- Holds the nose of a quadcopter's roof plate above its bottom plate; one stands on each side of the camera.
- Distance between the plates' facing surfaces: 27 mm.
- An M3 x 8 screw enters from each end, through 2.5 mm of plate below and 2 mm above.
- The screw holes lie as little as 3 mm from the plates' side edges, and the post must not stick out past them.
- A printed camera mount and a printed bumper are pushed along it and hold by their grip, so the outside must be smooth, round and even.
- It may have to bear the whole battery load of 30 N alone, and it takes knocks at the nose.
- Outdoor use. 300 a year.

With the hole 3 mm from the edge, the post can be at most 6 mm across. I make it 5 mm, of round 6061-T6 bar, so that the printed pieces can grip it at any height and angle.

It is faced to 27 mm and tapped M3 at both ends. The screws enter by 5.5 and 6 mm, and the threads are 8 mm deep, so neither screw bottoms before it clamps. The 2.5 mm core hole runs right through.

Round the thread 1 mm of wall is left, or 12.6 mm² of section. The whole 30 N then gives 2.4 MPa, so knocks matter more than the battery.

A 0.3 mm chamfer at each end leads the printed bores on. The surface stays bare, since 6061 stands the weather well. Steel would be stronger than needed and nearly three times as heavy.

The model, in FreeCAD:

```python
"""Long post."""

import FreeCAD as App
import Part
from FreeCAD import Vector

ARM_T = 5
PLATE_T = 2
SHORT_POST = 20
LONG_POST = SHORT_POST + ARM_T + PLATE_T
M3 = 3
M3_CORE = 2.5
POST_D, POST_THREAD, POST_EDGE = 5, 8, 0.3
length = LONG_POST
across = POST_D

edge = POST_EDGE + (across - POST_D) / 2
spacer = Part.makeCylinder(across / 2, length)
spacer = spacer.makeChamfer(edge, [e for e in spacer.Edges if isinstance(e.Curve, Part.Circle)])
spacer = spacer.cut(Part.makeCylinder(M3_CORE / 2, length))
for z in (0, length - POST_THREAD):
    spacer = spacer.cut(Part.makeCylinder(M3 / 2, POST_THREAD, Vector(0, 0, z)))

result = spacer.removeSplitter()
Part.show(result)
```
